The lower half of a deck-only propeller guard swings down through 144° by hand, and this piece joins it to the upper half. Seen with the origin on the propeller's axis, x to port and y up, it lies on the front of the upper half's 5 mm disc, which has 4.5 mm holes at (88, 10) and (116, 10), and it holds an M5 pivot screw at (117, -22), on whose sleeve the lower disc turns. The latch loads the pivot with 50 N; the guard's clamps fill the space within 74 mm of the axis, and nothing should stand out beyond the discs' 130 mm radius. Use is in salt spray, for ten guards a year.

A flat bracket is enough, because both discs lie in one plane and the pivot is almost straight below the outer screw. I mill and drill it from 12 mm acetal plate and tap it in a jig; a laser would leave tapping holes this deep tapered, and acetal burns with a flame that is hard to see and gives off formaldehyde. Acetal does not corrode, and 12 mm gives the M4 and M5 screws long threads in a soft material.

The top bar runs from x = 80 to 126 mm and holds the two M4 threads; it starts 6 mm clear of the clamps. A leg drops from its outer end to the pivot. There it is about 19.6 mm wide, with 9 mm between the M5 thread's centre and the nearest edges. At 50 N the section beside the thread sees 50 / (14.6 × 12) = 0.3 MPa of pull. The load acts in the disc's plane, 8.5 mm behind the leg's middle, and so adds 50 × 8.5 / (14.6 × 12² / 6) = 1.2 MPa of bending. That makes 1.5 MPa where acetal yields at about 60, so stiffness and thread edges set the size, not strength.

The corners are rounded to 4 mm for hands, and the lowest one stays inside the 130 mm radius.

The model, in CadQuery:

```python
"""Guard hinge. Screwed to the upper disc; the lower one turns on a sleeve at its foot."""

import cadquery as cq

CLAMP_X = (-955, -943)
HINGE_AT = (117, -22)
HINGE_SCREWS = ((88, 10), (116, 10))
HINGE_PLAN = ((80, 3), (102, 3), (108, -31), (126, -31), (126, 17), (80, 17))

CLAMP_T = CLAMP_X[1] - CLAMP_X[0]

result = (
    cq.Workplane("XY")
    .polyline(HINGE_PLAN)
    .close()
    .extrude(CLAMP_T)
    .edges("|Z")
    .fillet(4)
    .faces(">Z")
    .workplane(origin=(0, 0, 0))
    .pushPoints([HINGE_AT])
    .hole(5)
    .pushPoints(HINGE_SCREWS)
    .hole(4)
)
```
